Design the back half of a toy robot's body. It holds the cells, and the robot is assembled on it from the front. Datum: x from the middle, y up from the pedestal's sole, z forward from the seam.
- Three AA cells, 14.5 × 50.5 mm at most, lie crosswise. Their contacts are 0.3 mm plates with barbed edges, and two have solder tags for leads inside the body.
- The cover is 60 mm wide, from y = 46.3 to 94.1, with its outer face at z = -29.9. Two tabs, 7 mm wide at x = ±13, hold its top edge. Below it, a 9 mm wide latch at x = 15.5 and a 2.3 mm captive screw at (-15, 42.8) hold it shut.
- Legs turn about (±26, 35.5). Their bores taper from 7.66 mm at z = -9.4 to 7.35 mm at z = 5.5. Each carries 2 N. On the same pivot, from z = 7.4 to 12.9, turns each leg's drive gear, of 6 mm pitch radius. It takes 0.08 N m as the robot rises, which presses on the pivot with 14 N, and 0.23 N m when its clutch slips, which makes 41 N.
- The front half's 4.6 mm bosses end at z = -3.6 at (±38.3, 94.3), and at z = 11.8 on the hip axes.
- The gearbox's back is at z = -9.2, with screw holes at (±33.5, 72), each in a collar of 4.75 mm bore that reaches 1 mm further back, and 4.8 mm recesses at (±6.9, 28.2).
- A slide switch has holes 15 mm apart at y = 41.8.
- The seam also takes the head's six-sided neck, 18 mm deep and 26 mm wide at the seam but 19 mm at front and back, between a flange at y = 97.9 to 99.9 and a shoulder at y = 101; the arms' levers, 18 mm across about (±38.3, 94.3); and the pedestal's 4 mm shaft, upright at x = 0.
- A link from each leg lifts the arm. At assembly its upper eye, 5.2 mm across, lies at (±26.9, 95.9), from z = -12 to -9.9, until the arm's crank enters it.
- The tool opens straight, for 200,000 pieces a year.

One ABS moulding does the work of housing, battery box and assembly frame. The bay is 56.4 mm long. After a 50.5 mm cell, two 0.3 mm plates and a 0.9 mm dimple, 4.4 mm is left for the spring. Slots of 0.35 mm hold the plates, and the floor's corners have a 0.7 mm radius.

The hip axes coincide with the lower screw points, so the screw wells are also the legs' pivots. Each well runs forward to z = 12.8 and is 7 mm across at its tip. It tapers at 0.6 degrees like the leg's bore, which keeps the play at 0.2 mm along the whole bearing. Even if it stood alone from the back's outer face, 41 mm behind the drive gear, the gear's 14 N would bend it at only 16 MPa; ABS yields at about 40 MPa. Against the 41 N the front boss props it, 1 mm ahead of the middle of the gear's teeth at z = 10.9.

Two posts carry the gearbox's ears, and two 4.7 mm pegs locate its foot. The gaps for the cover's tabs and the solder tags are open to the bay's floor, so core and cavity can form them without slides. Their edges lean 4 degrees, because steel shuts on steel there.

The part in FreeCAD (millimetres):

```python
"""Torso rear."""

import math
import FreeCAD as App
import Part
from FreeCAD import Vector

WALL, RIB, PLATE = 1.5, 1.2, 1.5
DRAFT, SKIN_DRAFT, SHUT_OFF = 0.6, 1.5, 4  # degrees; the last where steel shuts on steel
CORNER_R = 0.7
PLAY = 0.2
FAR = 45  # beyond every shell's skin
PILOT = 1.8
CLEARANCE = 2.5
BOSS_D = 4.6
SMALL_PILOT = 1.55
SMALL_BOSS_D = 4.0
WELL_D, WELL_OUTSIDE, WELL_FLOOR, SPIGOT = 4.8, 7.0, 1.3, 1.0
NOSE = 0.4


def paired(half):
    """An outline from its left half, listed from the bottom up."""
    return [*half, *((-p[0], *p[1:]) for p in reversed(half) if p[0])]


def oblong(x0, x1, y0, y1, r=0):
    return [(x0, y0, r), (x1, y0, r), (x1, y1, r), (x0, y1, r)]


NECK_HALF, NECK_DEPTH, NECK_SLOPE, NECK_FLANGE = 13, 9, 3.5, 2.4
NECK_Y, NECK_PLAY = (97.9, 99.9, 101), 0.05  # its flange, and the groove above it that grips the torso's top
# each form: rim, crown, depth, full
CHEST_RIM = paired([(26, 33, 5), (42.4, 41.4, 4), (39.6, 84, 50), (32, 101, 5)])
BACK_Z = -29.9
CHEST = (CHEST_RIM, paired([(22, 36.6), (32.8, 44), (32.8, 88), (30, 98.4)]), -BACK_Z, [0.62] * 8)
PELVIS_RIM = paired([(0, 22, 120), (37.6, 24.2, 11.3), (37, 52, 2)])
PELVIS = (PELVIS_RIM, [11, 13, 2, 13, 11], 21.5, [0.7] * 5)
KEEL_Y = 19.4
KEEL = (paired([(7.5, KEEL_Y, 14), (13.3, 21.4, 1.2), (13.3, 31, 1.2)]), paired([(2.5, 20.4), (4.3, 20.9), (4.3, 30)]), 13.6, None)
COLLAR = (oblong(-16.6, 16.6, 90, 101.45, 0.8), [1, 1.2, 1.1, 1.2], 15, None)
SHOULDER, BALL_R, SHOULDER_JOINT = (38.3, 94.3), 9.2, -3.6
BALL_SLOT_DEPTH = 4
HIP, HIP_JOINT = (26, 35.5), 11.8
DRUM_R, DRUM_DEPTH, DRUM_GAP = 11.2, 6.5, 0.3  # the leg's round top shuts its slot in the pelvis at every angle
HIP_SLOT = oblong(17.8, 50, 10, 44.7)
HIP_POCKET, HIP_POCKET_DEPTH = [(38.2, 30), (50, 30), (50, 54.5), (33.2, 54.5, 2.5), (36.3, 45, 10)], 12.9  # the thigh swings into it
CELL_PITCH = 15.6
CELL_Y = 71
BAY_HALF, BAY_Y, BAY_FLOOR = 28.2, (47.7, 94.3), -13.7
COVER_HALF = 30
COVER_Y = (46.3, 94.1)
COVER_T = 1.5
COVER_TABS, TAB_W = (-13, 13), 7
LATCH_X = 15.5
LATCH_W = 9
LATCH_Y = 40.2
LATCH_Z = -16
COVER_SCREW, COVER_EAR_Z = (-15, 42.8), -26.9
COVER_SCREW_L, WAIST_L, COVER_CLIP = 12, 6.8, (4, 1.5, 0.4)  # DIN 6799: outside, groove, thickness
CONTACT_W = 11.4
CONTACT_SLOT = 0.35
CONTACT_FOOT = BAY_FLOOR - CORNER_R  # the slots end where the floor's round corner begins
TAG_X = -3.6
TAG_W = 2.4
SWITCH_Y = 41.8
SWITCH_Z = -23.5
SWITCH_HOLES = 15
SPIN_SHAFT_D = 4
CASE_IN = 7.7
CASE_OUT = CASE_IN + PLATE
CASE_PEGS = paired([(6.9, 28.2)])  # the back's pegs stand in these two screw wells
CASE_MOUNTS = paired([(33.5, 72)])
HIP_HUB_D, HIP_HUB_Z = 9.8, (-9.4, 5.5)
TAIL_R = 11.5
LINK_Z, LINK_EYES = (-12, -9.9), [(3.8, 3.1), (3, 2.6)]  # peg and eye's radius, at the leg and at the shoulder


def moved_in(points, by):
    """A polygon with each edge moved inward."""
    n, out = len(points), []
    by = by if isinstance(by, list) else [by] * n
    ways = [(Vector(*points[(k + 1) % n][:2]) - Vector(*points[k][:2])).normalize() for k in range(n)]
    for k, p in enumerate(points):
        a, b, turn = ways[k - 1], ways[k], ways[k - 1].cross(ways[k]).z
        shift = (b * by[k - 1] - a * by[k]) * (1 / turn)
        out.append((p[0] + shift.x, p[1] + shift.y, *(r and max(r - math.copysign(1, turn) * (by[k - 1] + by[k]) / 2, 0.3) for r in p[2:])))
    return out


def corners(points):
    """For each rounded corner: the shares of the edges before and after that it takes, and its arc's weight."""
    n, spots = len(points), [Vector(*p[:2]) for p in points]
    edges = [spots[(k + 1) % n] - spots[k] for k in range(n)]
    turns = [edges[k - 1].getAngle(edges[k]) for k in range(n)]
    want = [points[k][2] * math.tan(turns[k] / 2) if points[k][2:] else 0 for k in range(n)]
    room = [min(1, 0.94 * edges[k].Length / (want[k] + want[(k + 1) % n] or 1e-6)) for k in range(n)]
    take = [want[k] * min(room[k - 1], room[k]) for k in range(n)]
    return [(take[k] / edges[k - 1].Length, take[k] / edges[k].Length, math.cos(turns[k] / 2)) for k in range(n)]


def outline(points, z=0):
    """A closed wire through (x, y, corner radius)."""
    n, spots, edges = len(points), [Vector(p[0], p[1], z) for p in points], []
    shares = corners(points)
    ends = [(v + (spots[k - 1] - v) * a, v + (spots[(k + 1) % n] - v) * b) for k, (v, (a, b, _)) in enumerate(zip(spots, shares))]
    for k, (a, b) in enumerate(ends):
        if (a - b).Length > 1e-6:
            weight = shares[k][2]
            middle = ((a + b) * 0.5 + spots[k] * weight) * (1 / (1 + weight))
            edges.append(Part.Arc(a, middle, b).toShape())
        edges.append(Part.makeLine(b, ends[(k + 1) % n][0]))
    return Part.Wire(edges)


def bezier_face(rows, weights):
    surface = Part.BezierSurface()
    surface.increase(len(rows) - 1, len(weights) - 1)
    for i, row in enumerate(rows, 1):
        for j, (pole, weight) in enumerate(zip(row, weights), 1):
            surface.setPole(i, j, pole, weight)
    return surface.toShape()


def bezier_edge(poles, weight):
    curve = Part.BezierCurve()
    curve.setPoles(poles)
    curve.setWeight(2, weight)
    return curve.toShape()


def pillow(form, wall=0.0):
    """The solid under a sculpted skin, which leaves the parting with its draft and rounds over into the crown. With wall: the room inside."""
    outer, crown, outer_depth, full = form
    n, rim, depth = len(outer), moved_in(outer, wall), outer_depth - wall
    crown = crown if isinstance(crown[0], tuple) else moved_in(outer, list(crown))
    middle = lambda ring, k: (Vector(*ring[k][:2]) + Vector(*ring[(k + 1) % n][:2])) * 0.5
    reach = [(middle(outer, k) - middle(crown, k)).dot((Vector(*outer[k][:2]) - middle(outer, k)).normalize().cross(Vector(0, 0, -1))) for k in range(n)]
    crown = moved_in(crown, [wall * max(0, min(1, 1.25 - abs(r) / 6)) for r in reach])
    full = full or [1 - 0.45 * min(1, (abs(reach[k - 1]) + abs(reach[k])) / 2 / outer_depth) for k in range(n)]
    rows = [[], [], [], []]
    for p, leaning, top, k in zip(rim, moved_in(rim, 1), crown, full):
        foot, top = Vector(*p[:2]), Vector(*top[:2])
        flank = foot + (Vector(*leaning[:2]) - foot) * (math.tan(math.radians(SKIN_DRAFT)) * k * depth)
        for row, spot, level in zip(rows, (foot, flank, top + (flank - top) * k, top), (0, k * depth, depth, depth)):
            row.append(spot + Vector(0, 0, -level))
    shares, faces, ends = corners(rim), [], ([], [])
    before = lambda row, k: row[k] + (row[k - 1] - row[k]) * shares[k][0]
    after = lambda row, k: row[k] + (row[(k + 1) % n] - row[k]) * shares[k][1]
    for k in range(n):
        weight = shares[k][2]
        bend = [[before(row, k), row[k], after(row, k)] for row in rows]
        run = [[after(row, k), before(row, (k + 1) % n)] for row in rows]
        faces += [bezier_face(bend, [1, weight, 1]), bezier_face(run, [1, 1])]
        for edges, level in zip(ends, (0, 3)):
            edges += [bezier_edge(bend[level], weight), Part.makeLine(*run[level])]
    faces += [Part.Face(Part.Wire(edges)) for edges in ends]
    return Part.Solid(Part.Shell(faces))


def dome(at, r):
    ball = Part.makeSphere(r, Vector(0, 0, 0), Vector(0, 0, 1), 0, 90)
    ball.Placement = App.Placement(Vector(*at, 0), App.Rotation(Vector(1, -1, 0), 180))
    return ball


def taper(length, draft=DRAFT):
    return abs(length) * math.tan(math.radians(draft))


def post(at, root, tip, d, draft=DRAFT):
    """A boss or a core pin along z, d across at its tip."""
    return Part.makeCone(d / 2, d / 2 + taper(root - tip, draft), abs(root - tip), Vector(*at, tip), Vector(0, 0, root - tip))


def hole(at, z0, z1, d):
    return Part.makeCylinder(d / 2, z1 - z0, Vector(*at, z0))


def pilot(at, mouth, end, d=PILOT):
    return post(at, mouth, end, d - 2 * taper(mouth - end, 0.5), 0.5)


def slab(points, z0, z1):
    return Part.Face(outline(points, z0)).extrude(Vector(0, 0, z1 - z0))


def block(points, root, tip, by=None):
    """A rib or a pocket along z: points at its root, and each edge moved in at its tip by the draft, or as given."""
    return Part.makeLoft([outline(points, root), outline(moved_in(points, taper(tip - root) if by is None else by), tip)], True, True)


def rib(points, root, tip):
    """As block, with points at its tip."""
    return block(points, tip, root, -taper(tip - root))


def blade(points, root, tip):
    """A gap whose core shuts on the cavity, with points at its tip."""
    return block(points, tip, root, -taper(tip - root, SHUT_OFF))


def rounded(solid, z, r=CORNER_R):
    """A solid with the edges of its face at that level rounded."""
    return solid.makeFillet(r, [e for e in solid.Edges if all(abs(p.z - z) < 1e-4 for p in e.discretize(3))])


def height(room, at):
    """How far a room reaches from the parting there."""
    line = Part.makeLine(Vector(*at, -1), Vector(*at, -FAR))
    return min(v.Z for v in line.common(room).Vertexes)


def nosed(at, root, tip, d):
    """A boss with a lead-in on its tip."""
    shoulder = tip + math.copysign(NOSE, root - tip)
    points = [(0, tip), (d / 2 - NOSE, tip), (d / 2 + taper(NOSE), shoulder), (d / 2 + taper(root - tip), root), (0, root), (0, tip)]
    profile = Part.Face(Part.makePolygon([Vector(at[0] + r, at[1], z) for r, z in points]))
    return profile.revolve(Vector(*at, 0), Vector(0, 0, 1), 360)


def wells(places, joint):
    return [nosed(p, -FAR, joint + SPIGOT, WELL_OUTSIDE) for p in places]


def well_holes(places, joint):
    """The screw's recess, its hole, and the socket that locates the front boss."""
    return [tool for p in places for tool in (post(p, -FAR, joint - WELL_FLOOR, WELL_D), hole(p, joint - WELL_FLOOR - 0.5, joint + 0.5, CLEARANCE), hole(p, joint, joint + SPIGOT + 0.1, BOSS_D + PLAY))]


def neck(grown, y0, y1):
    """The neck's six-sided section, which keeps the head facing front."""
    lean = taper(NECK_DEPTH + grown)
    return block(oblong(-NECK_HALF - grown, NECK_HALF + grown, y0, y1), 0, -(NECK_DEPTH + grown), [lean, NECK_SLOPE, lean, NECK_SLOPE])


SHOULDERS, HIPS = paired([SHOULDER]), paired([HIP])


def mirrored(shape):
    return shape.mirror(Vector(0, 0, 0), Vector(1, 0, 0))


def torso_skin(inset):
    return pillow(CHEST, inset).fuse([*(pillow(form, inset) for form in (PELVIS, KEEL, COLLAR)), *(dome(p, BALL_R - inset) for p in SHOULDERS)])


def both(*shapes):
    return [copy for shape in shapes for copy in (shape, mirrored(shape))]


def torso_notches():
    """Openings in the seam: the legs' slots and pockets, shoulder levers, the neck with the seats for its flange and shoulder, and spin shaft."""
    slot, pocket = block(HIP_SLOT, 0, -(DRUM_DEPTH + DRUM_GAP)), block(HIP_POCKET, 0, -HIP_POCKET_DEPTH)
    seats = [neck(NECK_FLANGE + PLAY, NECK_Y[0], NECK_Y[1] + NECK_PLAY), neck(WALL + PLAY, NECK_Y[2] - NECK_PLAY, 104)]
    shaft = Part.makeCylinder((SPIN_SHAFT_D + 0.5) / 2, WALL + 1.6, Vector(0, KEEL_Y - 1, 0), Vector(0, 1, 0))
    return [*both(slot, pocket, post(SHOULDER, 0, -BALL_SLOT_DEPTH, 2 * BALL_R + 0.1)), neck(NECK_PLAY, NECK_Y[1] - 1, 103), *seats, shaft]


def pocket_linings():
    """Each hip pocket's back wall and roof shut off the gears behind them."""
    return both(rib(moved_in(HIP_POCKET, -RIB), -FAR, 0).cut(block(HIP_POCKET, 0, -FAR)))


def hip_fins(tip, angles):
    """Fins round a hip's post hold the leg endwise."""
    fins = []
    for angle in angles:
        turn = App.Rotation(Vector(0, 0, 1), angle)
        spots = [Vector(*HIP) + turn.multVec(Vector(x, y)) for x, y, _ in oblong(0, HIP_HUB_D / 2 + 0.2, -0.5, 0.5)]
        fins.append(rib([(v.x, v.y) for v in spots], -FAR, tip))
    return both(*fins)


def torso_room(skin, inside):
    room, *behind = sorted(skin.cut(pocket_linings()).Solids, key=lambda s: s.Volume, reverse=True)
    roof = HIP_POCKET[2][1] + RIB
    on_roofs = []
    for edge in room.Edges:
        if edge.Degenerated or edge.Length <= DRUM_DEPTH:
            continue
        spots = edge.discretize(3)
        if all(roof - 0.05 < p.y < roof + 0.5 for p in spots) and abs(spots[1].x) > HIP[0] + DRUM_R:
            on_roofs.append(edge)
    room = room.makeFillet(CORNER_R, on_roofs)
    return room.fuse([*behind, *torso_notches()]).cut(inside)


CELL_YS = [CELL_Y + k * CELL_PITCH for k in (-1, 0, 1)]
BRIDGE_W = CONTACT_W + CELL_PITCH
CONTACTS = [(1, CELL_YS[2], CONTACT_W), (-1, CELL_YS[0], CONTACT_W), (1, CELL_Y - CELL_PITCH / 2, BRIDGE_W), (-1, CELL_Y + CELL_PITCH / 2, BRIDGE_W)]
TAGS = [(hand, y + hand * TAG_X) for hand, y, _ in CONTACTS[:2]]
LEDGE_Z, COVER_SEAT_Z, COVER_BOSS_Z = BACK_Z + COVER_T, COVER_EAR_Z - RIB, COVER_EAR_Z + COVER_CLIP[2]
COVER_PILOT_Z = (COVER_SEAT_Z + WAIST_L, COVER_SEAT_Z + COVER_SCREW_L + 0.6)
SWITCH_SCREWS = paired([(SWITCH_HOLES / 2, SWITCH_Y)])


def bay_block(wall):
    """The battery bay's tub, its ledge and the boss for the cover's screw, with a wall of that thickness."""
    tub = rounded(rib(oblong(-BAY_HALF - wall, BAY_HALF + wall, BAY_Y[0] - wall, BAY_Y[1] + wall), -FAR, BAY_FLOOR + wall), BAY_FLOOR + wall, wall)
    ledge = slab(oblong(-COVER_HALF - PLAY - wall, COVER_HALF + PLAY + wall, COVER_Y[0] - PLAY - wall, COVER_Y[1]), -FAR, LEDGE_Z + wall)
    return tub.fuse([ledge, hole(COVER_SCREW, -FAR, COVER_BOSS_Z + wall, WELL_OUTSIDE + 2 * PLAY + 2 * wall), post(COVER_SCREW, -FAR, COVER_PILOT_Z[1] + wall - 0.2, BOSS_D - 2 * (RIB - wall))])


def bay_room():
    """Room for the cells, with a divider between each two and a slot for each contact; the floor's corners are round."""
    guide_x = BAY_HALF - CONTACT_SLOT - 1
    dividers = [rib(oblong(-guide_x + 2, guide_x - 2, y - 0.52, y + 0.52, 0.4), BAY_FLOOR + 1, BAY_FLOOR - 4.5) for y in (CELL_Y - CELL_PITCH / 2, CELL_Y + CELL_PITCH / 2)]
    room = rounded(rib(oblong(-guide_x, guide_x, *BAY_Y, CORNER_R + 0.2), -FAR, BAY_FLOOR).cut(dividers).Solids[0], BAY_FLOOR)
    for hand, y, width in CONTACTS:
        slot = rib(oblong(BAY_HALF - CONTACT_SLOT, BAY_HALF, y - (width + PLAY) / 2, y + (width + PLAY) / 2), -FAR, CONTACT_FOOT)
        mouth = rib(oblong(guide_x - 1, BAY_HALF, y - width / 2 + 1.3, y + width / 2 - 1.3), -FAR, BAY_FLOOR)
        at_floor = [e for e in mouth.Edges if e.BoundBox.ZMin > BAY_FLOOR - 0.01]
        slot = slot.fuse(mouth.makeFillet(CORNER_R, [max(at_floor, key=lambda e: e.CenterOfMass.x)]))
        room = room.fuse(slot if hand > 0 else mirrored(slot))
    return room


def bay_gaps():
    """Gaps in the bay's walls, for the cover's tabs and for the two solder tags; open to the floor."""
    tabs = [blade(oblong(x - TAB_W / 2 - PLAY, x + TAB_W / 2 + PLAY, BAY_Y[1] - 0.2, BAY_Y[1] + 2), BAY_FLOOR + 2, BACK_Z + WALL) for x in COVER_TABS]
    return tabs + [blade(oblong(*sorted((hand * (BAY_HALF - CONTACT_SLOT), hand * (BAY_HALF + 2))), y - TAG_W / 2 - 0.3, y + TAG_W / 2 + 0.3), BAY_FLOOR + 2, CONTACT_FOOT - 1) for hand, y in TAGS]


inside = [*wells(SHOULDERS, SHOULDER_JOINT), *wells(HIPS, HIP_JOINT), bay_block(RIB), *(post(p, -FAR, SWITCH_Z, SMALL_BOSS_D) for p in SWITCH_SCREWS)]
inside += [post(p, -FAR, -CASE_OUT, d) for places, d in ((CASE_MOUNTS, BOSS_D), (CASE_PEGS, 6.4)) for p in places]
room = torso_skin(WALL)
fence = SHOULDER[0] - TAIL_R - LINK_EYES[1][1] - 0.3  # with the leg standing, the link's eye is laid against it for the crank's peg to find

part = torso_skin(0)
part = part.cut(torso_room(room, inside).cut(hip_fins(HIP_HUB_Z[0] - 0.1, (0, -60, -120))))
part = part.fuse([nosed(p, 0, HIP_JOINT + SPIGOT, WELL_OUTSIDE) for p in HIPS])  # each leg swings on its screw well
part = part.fuse(both(rib(oblong(fence - RIB, fence, SHOULDER[1] - 3, SHOULDER[1] + 1), BAY_FLOOR, LINK_Z[1])))
part = part.fuse([post(p, -CASE_OUT, 2 - CASE_OUT, WELL_D - 0.1) for p in CASE_PEGS])
part = part.cut([pilot(p, mouth, height(room, p) + 1.5, d) for places, mouth, d in ((CASE_MOUNTS, -CASE_OUT, PILOT), (CASE_PEGS, 2 - CASE_OUT, 2.7)) for p in places])
part = part.cut(bay_room())
part = part.cut(slab(oblong(-COVER_HALF - PLAY, COVER_HALF + PLAY, COVER_Y[0] - PLAY, BAY_Y[1]), -FAR, LEDGE_Z))
part = part.cut([hole(COVER_SCREW, -FAR, COVER_BOSS_Z, WELL_OUTSIDE + 2 * PLAY), post(COVER_SCREW, COVER_BOSS_Z, COVER_PILOT_Z[0], CLEARANCE), pilot(COVER_SCREW, *COVER_PILOT_Z)])
part = part.cut(slab(oblong(COVER_SCREW[0] - WELL_OUTSIDE / 2 - PLAY, COVER_SCREW[0] + WELL_OUTSIDE / 2 + PLAY, COVER_SCREW[1], COVER_Y[0]), -FAR, LEDGE_Z))
part = part.cut(slab(oblong(LATCH_X - LATCH_W / 2 - 0.4, LATCH_X + LATCH_W / 2 + 0.4, LATCH_Y - 0.1, COVER_Y[0] - 0.1), -FAR, LATCH_Z))
part = part.cut(slab(oblong(-4, 4, SWITCH_Y - 2.3, SWITCH_Y + 2.3, 0.4), -FAR, SWITCH_Z))
part = part.cut([pilot(p, SWITCH_Z, SWITCH_Z - 5.2, SMALL_PILOT) for p in SWITCH_SCREWS])
part = part.cut([*bay_gaps(), *well_holes(SHOULDERS, SHOULDER_JOINT), *well_holes(HIPS, HIP_JOINT)])

result = part.removeSplitter()
Part.show(result)
```
